- Closes the underside of a 5 kg floor-cleaning robot, carries its 0.5 kg battery and slides over rug edges 5 mm thick.
- Datum: floor under the body's centre; x right, y ahead, z up, in mm.
- Chassis floor at z 26. Its bosses end at z 17.5 at (±59, 94), (107, −63), (−123, −63), and at z 23.5 at (−123, −101.5).
- Battery stands at z 14, x ±69, y 42 to 87.5.
- Flank brackets: underside z 74 at (±157.2, −11), 50 N if lifted by one side.
- Passing through: cleaning head x ±99, y −56.4 to 22 (right of x 85 only from y −47.6), its latch at x −97.5 to −90.5 back to y −59.7; tyres x 108.5 to 127.5 each side, radius 36 about y −5, z 36, sinking to y −1, z 11 when the robot is lifted, with their arms beside them out to x 141; the mop pad's cranks and arms x 145.1 to 151.7 each side, the arms' rear ends out to x 155.9; brush flange 20 across at (114, 88); caster sweeping 43.5 across about (0, 130.5).
- Charge contacts 15 × 17 at (±44, 123.5), faces at z 8.
- Cliff sensors at (±43, 146), (±149, 55), (±128, −50).
- Floor tracker looking down at (−88, 98); carpet sensor 10 across at (−28, 106.5); water manifold at (91.5, −66); cable plugs 16 × 7 at (0, 97.3) and, turned by 90°, at (−123, −83); rubber patch 52 × 29 under (0, 88).
- Water outlets at (0, −115), (±108, −77.5), the first in a channel under a bin.
- Wet floors; 300,000 a year.

One moulding has to be skid, battery floor and sensor carrier, so I take PC-ABS, which is tough and stands knocks and water. At this volume a mould with all pockets and openings in it pays.

The wall is 3 mm, with its underside at z 11 and its inside at z 14, where the battery stands. Beyond radius 148 the underside rises as a cone, 12 mm in 25, so a rug's edge slides under. The charge contacts hang 3 mm lower, so they get sloping surrounds with ramps behind.

Each flank is reached by a hollow post up to z 74. A screw goes up its 4.6 mm bore and clamps on the last 2 mm. The five chassis screws sit in cups with 3 mm under their heads.

The caster's well is 48 mm wide, 2 mm clear of its sweep all round. A narrow tongue carries the middle water outlet back to y −115. Wells and sensor pockets stand on the inside with drafted walls.

The part in CadQuery (millimetres):

```python
"""Bottom cover."""

import math
import cadquery as cq

WALL, DRAFT, SLIGHT = 3.0, 1.0, 0.6
CLEAR = 3.2
CLEAR_S = 2.4
TOP = 87
UNDER, RIM_Z, FLAT_R, REAR_R, NOSE_R = 11, 22, 148, 168.8, 164.5
FLOOR0 = 26
COVER_SCREWS = [(59, 94, 17.5), (-59, 94, 17.5), (107, -63, 17.5), (-123, -63, 17.5), (-123, -101.5, 23.5)]  # z: the chassis boss's foot
SLIT0 = 144.8
SLIT1 = 152.3
SLIT_FOOT_Y = 9
FLANK_CENTRE, FLANK_R, FLANK_Y, FLANK_POST = (16.5, -12), 149, (-3, -72), (157.2, -11)
FLANK_SCREW_Z = 72
BRACKET_Z = (74, 77)
CASTER_Y = 130.5
CASTER_WELL = 48
CHARGE_AT = (44, 123.5)
CHARGE_SIZE = (15, 17)
CHARGE_Z = 8
PATCH_Y, PATCH_SIZE = 88, (52, 29)
TRACKER, CARPET = (-88, 98), (-28, 106.5)
CLIFFS = [(43, 146, -13, 20.2), (149, 55, 110.5, 20.2), (128, -50, 0, 15.2)]  # x, y, heading, height of the seat
CLIFF_BOX, CLIFF_ROOF = (32.4, 12, 3.5), 1.25
TONGUE_SCREW = (-7, -102, 12.8)
OUTLETS = [(0, -115), (108, -77.5), (-108, -77.5)]
EDGE = (114, 88)
HEAD_WELL = (-105, 105, -57, 27)
BAR_X = 155.9
BIN_Y = -77
BIN_LEFT, BIN_RIGHT = [(-64, BIN_Y), (-64, -134), (-73, -158)], [(101, BIN_Y), (110, -98), (126, -119.5)]
PUMP_OUTLET = (91.5, -66)
COVER_PLUGS = [(0, 97.3, 0), (-123, -83, 90)]
PLUG_SIZE = (16, 7)
PAD_BLOCK_Z = (19.5, 23)
SIDES = (1, -1)


def polar(r, angle, centre=(0, 0)):
    return centre[0] + r * math.cos(math.radians(angle)), centre[1] + r * math.sin(math.radians(angle))


def heading(a, b):
    return math.degrees(math.atan2(b[1] - a[1], b[0] - a[0]))


def both(*points):
    """The points and their mirror images on the left."""
    return [(s * p[0], *p[1:]) for p in points for s in SIDES]


PLUG_PLACES = [cq.Location((x, y, 0), (0, 0, 1), a) for x, y, a in COVER_PLUGS]
CLIFF_PLACES = [cq.Location((s * x, y, z), (0, 0, 1), s * a) for x, y, a, z in CLIFFS for s in SIDES]


def placed(body, place):
    return cq.Workplane(obj=body.val().moved(place))


def shrink(start, end, taper):
    """How far a drafted wall moves inward between start and end."""
    return abs(end - start) * math.tan(math.radians(taper))


def prism(*corners, top=RIM_Z):
    """A straight prism from z = 0 through (x, y) corners; (x, y, r) is a corner rounded by r."""
    body = cq.Workplane("XY").polyline([c[:2] for c in corners]).close().extrude(top)
    for x, y, *r in corners:
        if r:
            body = body.edges(cq.selectors.NearestToPointSelector((x, y, top / 2))).fillet(r[0])
    return body


def rect(x0, x1, y0, y1, start, end, r=0, taper=0):
    """A rectangle as it is at start, extruded to end and narrowing by the draft on the way."""
    if taper < 0:  # drawn from its wide end
        d = shrink(start, end, -taper)
        return rect(x0 - d, x1 + d, y0 - d, y1 + d, end, start, r + d if r else 0, -taper)
    plan = cq.Sketch().rect(x1 - x0, y1 - y0)
    if r:
        plan = plan.vertices().fillet(r)
    return cq.Workplane("XY", origin=((x0 + x1) / 2, (y0 + y1) / 2, start)).placeSketch(plan).extrude(end - start, taper=taper)


def centred(w, h, start, end, r=0, taper=0, at=(0, 0)):
    return rect(at[0] - w / 2, at[0] + w / 2, at[1] - h / 2, at[1] + h / 2, start, end, r, taper)


def discs(d, places, start, end, taper=0):
    """Discs as they are at start, extruded to end and narrowing by the draft on the way."""
    if taper < 0:  # drawn from their wide end
        return discs(d + 2 * shrink(start, end, -taper), places, end, start, -taper)
    return cq.Workplane("XY", origin=(0, 0, start)).pushPoints([p[:2] for p in places]).circle(d / 2).extrude(end - start, taper=taper)


def sector(r0, r1, a0, a1, centre, start, end, taper=0):
    """A piece of a ring between two angles, narrowing by the draft on the way from start to end."""
    ring = discs(2 * r1, [centre], start, end, taper).cut(discs(2 * r0, [centre], start, end, -taper))
    # a leaning wedge gives both end walls their draft
    lean = polar(shrink(start, end, taper) / math.sin(math.radians((a1 - a0) / 2)), (a0 + a1) / 2)
    corners = [(*p, start) for p in (centre, polar(2 * r1, a0, centre), polar(2 * r1, a1, centre))]
    wedge = cq.Solid.extrudeLinear(cq.Wire.makePolygon(corners, close=True), [], cq.Vector(*lean, end - start))
    return ring.intersect(wedge)


def bin_plan(gap=0):
    """All that lies between the bin's sides, behind its front."""
    left, right = [(x - gap, y) for x, y in BIN_LEFT], [(x + gap, y) for x, y in BIN_RIGHT]
    return prism((left[0][0], BIN_Y + gap), *left[1:], (left[2][0], -190), (right[2][0], -190), *right[:0:-1], (right[0][0], BIN_Y + gap))


def tongue_plan():
    """The tongue of the bottom cover that carries the middle water outlet under the bin."""
    x, y = OUTLETS[0]
    return (
        cq.Workplane("XY")
        .moveTo(x + 5, BIN_Y + 4)
        .lineTo(x + 5, y)
        .threePointArc((x, y - 5), (x - 5, y))
        .threePointArc((-19, -92), (-43, BIN_Y - 1))
        .lineTo(-43, BIN_Y + 4)
        .close()
        .extrude(RIM_Z)
    )


def dish(offset=0):
    """The underside with its conical skirt, or the room above it."""
    profile = [(0, UNDER + offset), (FLAT_R - offset / 4, UNDER + offset), (FLAT_R + 25.2 - offset / 4, UNDER + 12 + offset), (FLAT_R + 25.2 - offset / 4, TOP), (0, TOP)]
    return cq.Workplane("XZ").polyline(profile).close().revolve(360, (0, 0, 0), (0, 1, 0))


def brush_dome(offset=0):
    rings = [(7, 15.5, EDGE), (8.2, 23, (109, 85)), (11.3, 32.5, (102, 80)), (20, 36, (101, 79.5))]
    return cq.Solid.makeLoft([cq.Wire.makeCircle(r - 0.8 * offset, cq.Vector(*c, z + offset), cq.Vector(0, 0, 1)) for z, r, c in rings], True)


def underside_plan():
    nose = discs(2 * NOSE_R, [(0, 0)], 0, RIM_Z).intersect(rect(-180, 180, FLANK_Y[0], 180, 0, RIM_Z))
    rear = discs(2 * REAR_R, [(0, 0)], 0, RIM_Z).intersect(rect(-SLIT0, SLIT0, -180, 0, 0, RIM_Z))
    flank = discs(2 * FLANK_R, [FLANK_CENTRE], 0, RIM_Z).intersect(rect(SLIT0 - 1, 180, -66, FLANK_Y[0], 0, RIM_Z))
    plan = nose.union(rear).union(flank).union(flank.mirror("YZ"))
    slit = prism((SLIT0, SLIT_FOOT_Y), (SLIT0, -90), (170, -90), (170, -56), (BAR_X + 0.8, -56), (BAR_X + 0.8, -45), (SLIT1, -45), (SLIT1, SLIT_FOOT_Y))
    notch = prism((158.6, FLANK_Y[0]), (180, FLANK_Y[0]), (180, 30), (165, 30), (158.6, 8))
    for gap in (slit, notch):
        plan = plan.cut(gap).cut(gap.mirror("YZ"))
    return plan.cut(bin_plan(0.5)).union(tongue_plan())


def make_bottom_cover():
    inner, (px, py), (pw, pl) = UNDER + WALL, CHARGE_AT, CHARGE_SIZE
    seats = both(CHARGE_AT)
    cover = dish().union(brush_dome())
    for p in seats:
        cover = cover.union(centred(pw + 6, pl + 8, UNDER + 0.2, CHARGE_Z + 0.6, taper=35, at=p))
    # ramps behind the charge pads
    ramp = (
        cq.Workplane("YZ", origin=(px - pw / 2 - 1, 0, 0))
        .polyline([(py - pl / 2 - 10, UNDER + 0.2), (py - pl / 2 - 1.8, CHARGE_Z + 0.7), (py - pl / 2 - 1.8, UNDER + 0.2)])
        .close()
        .extrude(pw + 2)
    )
    cover = cover.union(ramp).union(ramp.mirror("YZ"))
    cover = cover.union(rect(-86, 10, -74, -58, UNDER + 0.2, UNDER - 2.6, taper=55))  # ramp behind the rollers
    cover = cover.cut(dish(WALL)).cut(brush_dome(WALL))
    cover = cover.cut(rect(-84, 8, -72, -60, inner + 0.1, inner - 2.6, taper=55))
    # ridge under the middle tube
    y0, y1 = OUTLETS[0][1] + 8, BIN_Y - 1
    cover = cover.union(cq.Workplane("XY", origin=(0, (y0 + y1) / 2, UNDER + 0.1)).slot2D(y1 - y0 + 7, 7, 90).extrude(-1, taper=45))
    cover = cover.intersect(underside_plan())

    # wells, sensor pockets, screw cups, flank posts and seats for the plugs, all standing on the inside
    risers = [discs(d + 4, [p], top, UNDER, -DRAFT) for d, p, top in ((CASTER_WELL, (0, CASTER_Y), FLOOR0 - 0.2), (27, TRACKER, FLOOR0 - 0.2), (10, CARPET, RIM_Z - 0.5))]
    for k, place in enumerate(CLIFF_PLACES):
        foot = UNDER - place.toTuple()[0][2]
        w, h, r = CLIFF_BOX
        risers.append(placed(centred(w, h, CLIFF_ROOF, foot, r, -DRAFT), place))
        if k < 2:
            risers.append(placed(rect(-16.2, 16.2, 0, 9.4, CLIFF_ROOF, foot, 3, -DRAFT), place))
    risers += [discs(10.4, [p], p[2], UNDER, -DRAFT) for p in COVER_SCREWS]
    risers += [discs(7.6, [p], BRACKET_Z[0], UNDER, -SLIGHT) for p in both(FLANK_POST)]
    for place in PLUG_PLACES:
        for s in SIDES:
            risers.append(placed(centred(2.2, PLUG_SIZE[1], PAD_BLOCK_Z[0], UNDER, taper=-DRAFT, at=(s * 5.5, 0)), place))
            risers.append(placed(centred(6, 1.6, PAD_BLOCK_Z[0] + 2, UNDER, taper=-SLIGHT, at=(0, s * (PLUG_SIZE[1] / 2 + 0.95))), place))
    risers += [sector(5.1, 6.6, a, a + 50, PUMP_OUTLET, inner + 2.5, UNDER, -SLIGHT) for a in (10, 110, 240)]
    risers += [discs(6.4, [p], inner + 2.5, UNDER, -DRAFT) for p in OUTLETS]
    lip = sector(FLANK_R - 4.3, FLANK_R - 2.55, -12, -4, FLANK_CENTRE, RIM_Z + 5, UNDER, -DRAFT)
    risers += [lip, lip.mirror("YZ")]  # lips that keep the flank covers from turning
    inside = dish().translate((0, 0, 0.8))
    for riser in risers:
        cover = cover.union(riser.intersect(inside))

    for d, p in ((CASTER_WELL, (0, CASTER_Y)), (27, TRACKER), (10, CARPET)):
        cover = cover.cut(discs(d, [p], FLOOR0, 0, -SLIGHT))
    for place in CLIFF_PLACES:
        cover = cover.cut(placed(centred(28.8, 8.4, 0, -14, 2, -DRAFT), place))
        cover = cover.cut(placed(centred(6, 4, -1, 3, 1), place))
    for place in CLIFF_PLACES[:2]:  # the front pair's recesses open toward the rim
        cover = cover.cut(placed(rect(-14.2, 14.2, 0, 7.8, -1, -14, 1.5, -DRAFT), place))
    for p in COVER_SCREWS:
        cover = cover.cut(discs(6.8, [p], p[2] - WALL, 0, -DRAFT))
    cover = cover.cut(discs(4.6, both(FLANK_POST), FLANK_SCREW_Z, 0, -SLIGHT))
    cover = cover.cut(discs(CLEAR, COVER_SCREWS, 0, FLOOR0))
    cover = cover.cut(discs(CLEAR_S, both(FLANK_POST), FLANK_SCREW_Z - 2, BRACKET_Z[0] + 1))
    cover = cover.cut(discs(2.6, OUTLETS, 0, RIM_Z))
    cover = cover.cut(discs(CLEAR_S, [TONGUE_SCREW], 0, RIM_Z))
    cover = cover.cut(discs(4.6, [TONGUE_SCREW], TONGUE_SCREW[2], 0, -DRAFT))
    for p in OUTLETS:  # each clocks its nozzle
        a = heading(p, (0, 0))
        cover = cover.cut(cq.Workplane("XY", origin=(*polar(2.5, a, p), inner)).slot2D(5 + 2.6, 2.6, a).extrude(3))

    # openings for the head, its latch, the wheels, the edge brush and the charge pads
    x0, x1, y0, y1 = HEAD_WELL
    wheel = prism((107, -42, 2), (132, -42, 2), (132, -25), (142, -25, 2), (142, 48.5), (127.7, 48.5), (127.7, 36), (114, 36), (114, 41, 1), (107, 41, 2), top=FLOOR0)
    head = prism((x1, y1, 2), (x0, y1, 2), (x0, -46), (-110, -46, 2), (-110, -62, 2), (-90, -62, 2), (-90, y0), (88, y0), (88, y0 + 3), (x1, y0 + 3, 2), top=FLOOR0)
    cover = cover.cut(head).cut(wheel).cut(wheel.mirror("YZ")).cut(discs(28, [EDGE], 0, FLOOR0))
    for p in seats:
        cover = cover.cut(centred(pw + 0.3, pl + 0.3, inner + 1, 0, taper=-DRAFT, at=p))

    # shallow recesses: patch, rating label, arcs beside the tracker and rings round the outlets
    cover = cover.cut(centred(PATCH_SIZE[0] + 0.4, PATCH_SIZE[1] + 0.4, UNDER - 1, UNDER + 0.8, 7.2, at=(0, PATCH_Y)))
    low, high = UNDER - 1, UNDER + 0.3
    marks = [rect(-39, 39, 30, 39, low, high, 3)]
    marks += [sector(r, r + 0.8, 5, 80, TRACKER, low, high) for r in (16, 18.5, 21)]
    marks += [discs(8, [p], low, high).cut(discs(5.6, [p], low, high)) for p in OUTLETS]
    marks += [discs(6, [p], low, high).cut(discs(3.4, [p], low, high)) for p in both((118, -71))]
    for mark in marks:
        cover = cover.cut(mark)
    return cover


result = make_bottom_cover()
```
